A cleaning robot's battery slides out through its right flank, and this glossy cover closes the front of the way. A side panel behind it closes the rest, and comes off by hand too. The datum is the front one of two 10.5 mm holes in the steel side frame, on its outer face; the other is 46 mm behind it, and the steel reaches 20 mm above and 16 mm below them. A second steel face, set 17 mm further in, lies 111 to 137 mm below the datum, from 18 mm ahead to 32 mm behind. The surrounding shell's curved outer surface runs about 29 mm outside the frame. Its opening starts 66 mm ahead of the datum and its top edge is 14 mm above it, rising slightly backward. A band closes the foot 138 mm below, and from 27 mm ahead of the datum the side panel's foot carries it on. Behind, the panel's edge starts 16 mm back at the foot and leans backward by 19.5 degrees. Service staff remove the cover by hand. 2,000 a year.

The cover must continue a glossy curved shell and come off without tools. I mould it in black PC-ABS, drawn sideways, as a 3 mm skin on the shell's own surface. It keeps a narrow seam at its front and top edges. No finger gets into that, so the side panel comes off first, and the door is then pulled by its bared rear edge.

Two 10 mm pegs reach 6 mm past the frame's outer face and carry the door. They are only 46 mm apart, so shrinkage hardly shifts them and both holes can be round.

Two magnets of 12 × 3 mm pull it shut. One sits between the pegs on the side frame. The other is near the foot, on the inner steel face, because pegs and a magnet at the top alone would let the lower edge swing out. Each magnet is glued into the open tip of a hollow boss 14 mm across. No ledge lies under it, so each boss stands with its magnet on a flat steel block while the glue sets, which leaves them flush. The upper boss's block is at most 35 mm wide, to fit between the pegs, which reach 6 mm further than that boss. The bosses are rounded into the skin by 0.8 mm.

Bosses and pegs are thin tubes, because thick ones would leave sink marks in the gloss. Their walls are 1 mm thick at the tip and at most 1.5 mm where they meet the 3 mm skin, and half the skin is about what a glossy face allows. Bosses with a 3 mm wall and a ledge under the magnet would reach 3.9 mm there, and pegs with a 2 mm wall 2.7 mm. Crosses of 1.5 mm ribs would still be 2.1 mm thick where the ribs cross. To stay so thin, the tubes have only 0.3 degrees of draft, so their slots in the mould are polished lengthwise and sleeves push them out.

The part in build123d (millimetres):

```python
"""Battery door, drawn where it sits in the robot: x to the robot's left, y backward, z up. The brief's datum is at (-202, -132, 296)."""

import math
from collections import namedtuple
from functools import cache
from build123d import *

WALL = 3
SEAM = 1
ROOT_R = 0.8
WAIST_Y, BACK_R = 170, 20000  # where the flanks are widest; bow of the back
Row = namedtuple("Row", "z half side_r front bow_r front_r rear rear_r")  # a level outline of eight arcs
HULL = [Row(110, 246.5, 3000, -260, 1500, 88, 296, 66), Row(160, 245, 3200, -262, 1400, 88, 296, 66),
        Row(250, 242.5, 4000, -268, 1150, 91, 296, 67), Row(345, 240, 5000, -276, 900, 96, 296, 69),
        Row(425, 237.5, 6500, -287, 740, 103, 296, 71), Row(480, 236, 8000, -304, 600, 115, 296, 73),
        Row(520, 235, 9000, -322, 510, 126, 296, 74), Row(575, 233.5, 9500, -346, 450, 138, 296, 75)]
BAND_Z = 130
SHELL_Z = 158
RIM_Z = 523
PLATE_TOP = 552
SLANT = ((-114, 164), (23, PLATE_TOP))  # (y, z): front edge of a side plate
BATTERY_DOOR = (-198, 310)  # front edge and top of the door in the right flank
SHEET = 2
FRAME_X = 200
BATTERY = (360, 130, 112)
BATTERY_Y = -125
PAD_FIT = 3
X, Y, Z = Vector(1, 0, 0), Vector(0, 1, 0), Vector(0, 0, 1)


def facing(way, point):
    """A place at point whose z looks along way."""
    return Plane(point, x_dir=Y if abs(way.X) > 0.9 else X, z_dir=way).location


def at(way, points):
    return [facing(way, p) for p in points]


MAGNET_D = 12
PEG_D = 10
TIP_WALL, TUBE_DRAFT = 1, 0.3  # of pegs and magnet bosses: at the skin they are at most half as thick as it, against sink marks
DOOR_PEGS = [(-132, 296), (-86, 296)]
DOOR_MAGNET_AT = at(X, [(-FRAME_X - SHEET, -109, 296), (-BATTERY[0] / 2 - PAD_FIT - SHEET, BATTERY_Y - 12, 174)])  # on the frame and on the battery's stop


def plan(row, inset=0.0, z=None):
    """The outline of a row: bowed front, flanks and back, joined by four round corners."""
    z = row.z if z is None else z
    side = Vector(row.half - row.side_r, WAIST_Y, z)
    edges, ends = [], []
    for centre, big, small, way in ((Vector(0, row.front + row.bow_r, z), row.bow_r, row.front_r, -1), (Vector(0, row.rear - BACK_R, z), BACK_R, row.rear_r, 1)):
        a, b, span = row.side_r - small, big - small, centre - side
        along, unit = (a * a - b * b + span.length ** 2) / (2 * span.length), span.normalized()
        corner = side + unit * along + Z.cross(unit) * (way * math.sqrt(a * a - along * along))
        normals = (corner - centre).normalized(), (corner - side).normalized()
        start, middle, end = (corner + n * (small - inset) for n in (normals[0], (normals[0] + normals[1]).normalized(), normals[1]))
        ends.append((centre + Y * (way * (big - inset)), start, middle, end))
    (nose, *fore), (tail, *aft) = ends
    waist = side + ((fore[2] + aft[2]) / 2 - side).normalized() * (row.side_r - inset)
    half = [*fore, waist, *aft[::-1]]
    points = [*half, tail, *(Vector(-p.X, p.Y, z) for p in half[::-1]), nose, fore[0]]
    return Wire([Edge.make_three_point_arc(*points[k:k + 3]) for k in range(0, 16, 2)])


@cache
def hull(inset=0.0):
    return Solid.make_loft([plan(row, inset) for row in HULL])


ANY = (-700, 700)


def outline(points):
    """A face from corners (u, v) or (u, v, radius)."""
    wire = Wire.make_polygon([(p[0], p[1], 0) for p in points])
    face = Face(wire)
    for p in points:
        if len(p) > 2:
            face = face.fillet_2d(p[2], [min(face.vertices(), key=lambda v: math.dist((v.X, v.Y), p[:2]))])
    return face


def across(points, x=ANY):
    """The outline of corners (y, z), drawn through the product along x."""
    return Solid.extrude(Plane.YZ.offset(x[0]) * outline(points), X * (x[1] - x[0]))


def turned(points):
    """The solid of revolution about z of corners (r, z)."""
    return Solid.revolve(Plane.XZ * outline(points), 360, Axis.Z)


def post(bore, length):
    """A thin drafted tube: its tip is at z = 0 and it grows toward -z."""
    d, lean = bore + 2 * TIP_WALL, length * math.tan(math.radians(TUBE_DRAFT))
    return turned([(d / 2, 0), (bore / 2, 0), (bore / 2 - lean, -length), (d / 2 + lean, -length)])


def posts(places, shape, within, root=0):
    """Bosses at these places, ended inside the wall that they stand on, and rounded into it by root."""
    add([solid for p in places for solid in ((p * shape) & within).solids()])
    if root:
        fillet(edges(Select.NEW), root)


def hand_fixings(magnets, pegs, within, root=0):
    posts(magnets, post(MAGNET_D + 0.1, 60), within, root)  # each magnet is glued into the bore, flush with the tip
    posts([p * Pos(0, 0, 6) for p in pegs], post(PEG_D - 2 * TIP_WALL, 70), within, root)


def front_edge():
    """The corners (y, z) of the front shell, seen from the side."""
    (y0, z0), (y1, z1) = SLANT
    slope, top = (y1 - y0) / (z1 - z0), RIM_Z - 0.3  # the shell comes off forward under the robot's top rim
    return [(-400, SHELL_Z + 0.3), (y0 - SEAM - 8, SHELL_Z + 3), (y0 - SEAM - 1, z0), (y0 - SEAM - 1 + slope * (top - 4 - z0), top - 4), (-400, top)]


def front_trim():
    return across(front_edge())


def door_way(less=0.0):
    """The shell's opening for the door, made smaller by less. Its top edge rises toward the back as draft for the shell, which leaves its mould forward."""
    y, z = BATTERY_DOOR
    return across([(y + less, BAND_Z), (0, BAND_Z), (0, z + 5 - less), (y + less, z - less, 10 - less)], (-400, -100))


with BuildPart() as door:
    add(hull())
    add(hull(WALL), mode=Mode.SUBTRACT)
    add(front_trim() & door_way(SEAM / 2), mode=Mode.INTERSECT)
    hand_fixings(DOOR_MAGNET_AT, at(X, [(-FRAME_X - SHEET, y, z) for y, z in DOOR_PEGS]), hull(0.8 * WALL), ROOT_R)

result = door.part
```
